Each foot of a wall climber slides in and out on two columns, 12 a year in all. A column stands on a flat face with a 20 mm hole, in metal 8 or 25 mm thick, and is held by an M12 screw from behind, over a washer 35 mm wide and 5 mm thick. Two plain bushes of 25 mm bore run on it. Measured from the face, they cover 8 to 33 and 51 to 76 mm with the foot drawn in, and move 50 mm outward. With the foot standing on the wall, 40 mm out, each column takes 625 N sideways, 198 mm from the face. On one foot, turning adds up to 2.4 kN on each, midway between the bushes. The air is full of concrete dust.

The column is a cantilever, so its root matters most. I give it a 40 mm collar, 6 mm thick, which spreads the load on the face and still stops 2 mm short of the inner bush. From there 625 N × 192 mm makes at most 120 N m, and turning adds 2.4 kN × 76 mm = 182. On the 25 mm shank, less its screw hole, both give about 210 MPa, which C45 takes. A sharp corner between shank and collar would about treble the stress there, so that the climber's steps could start a crack. A radius of 1.5 mm holds it to about 1.9 times and still clears the inner bush by 0.5 mm. The weight then swings that corner by 160 MPa at each step, and turning at its hardest, to and fro, adds 240 either way, which bare C45 just bears for good. Chrome would weaken it, so the plater masks the radius.

With the foot fully out, the outer bush ends at 126 mm. The shank stays at full size up to there, then tapers over the last 2 mm so that the bushes slip on.

A spigot of nearly 20 mm, 5 mm long, sets the place of the column; it is short enough for the 8 mm metal. The M12 hole goes in 28 mm from that end. The column is turned, then ground and chromed to 24.94 mm, which leaves 0.06 mm of play and a hard surface that dust won't score quickly.

The part in OpenSCAD (millimetres):

```openscad
// Guide column. Two in each foot bear the hanging climber's weight and the turn's torque, so that the lifts' cylinders only push

$fn = 96;

COLUMN_D = 25;
COLUMN_L = 128;
COLUMN_SPIGOT = [20, 5];
COLUMN_THREAD_L = 28;
COLUMN_COLLAR_T = 6;
COLUMN_PLAY = 0.06;
COLUMN_ROOT_R = 1.5;  // between shank and collar; masked from the chrome

eps = 0.01;

grinding = 0;

r = (COLUMN_D - COLUMN_PLAY) / 2;
spigot = COLUMN_SPIGOT[0] / 2 - 0.015;
low = -COLUMN_SPIGOT[1];

// The half section (radius, z) of the turned piece.
module profile() {
    polygon([
        [0, low], [spigot - 0.5, low], [spigot, low + 0.5], [spigot, 0],
        [20, 0], [20, COLUMN_COLLAR_T - 1], [19, COLUMN_COLLAR_T],
        for (a = [270:-7.5:180])
            [r + grinding + COLUMN_ROOT_R * (1 + cos(a)),
             COLUMN_COLLAR_T + COLUMN_ROOT_R * (1 + sin(a))],
        [r + grinding, COLUMN_L - 2 - grinding], [r - 2, COLUMN_L], [0, COLUMN_L]
    ]);
}

module column() {
    difference() {
        rotate_extrude() profile();
        translate([0, 0, low - eps])
            cylinder(d = 12, h = COLUMN_THREAD_L + eps);
    }
}

column();
```
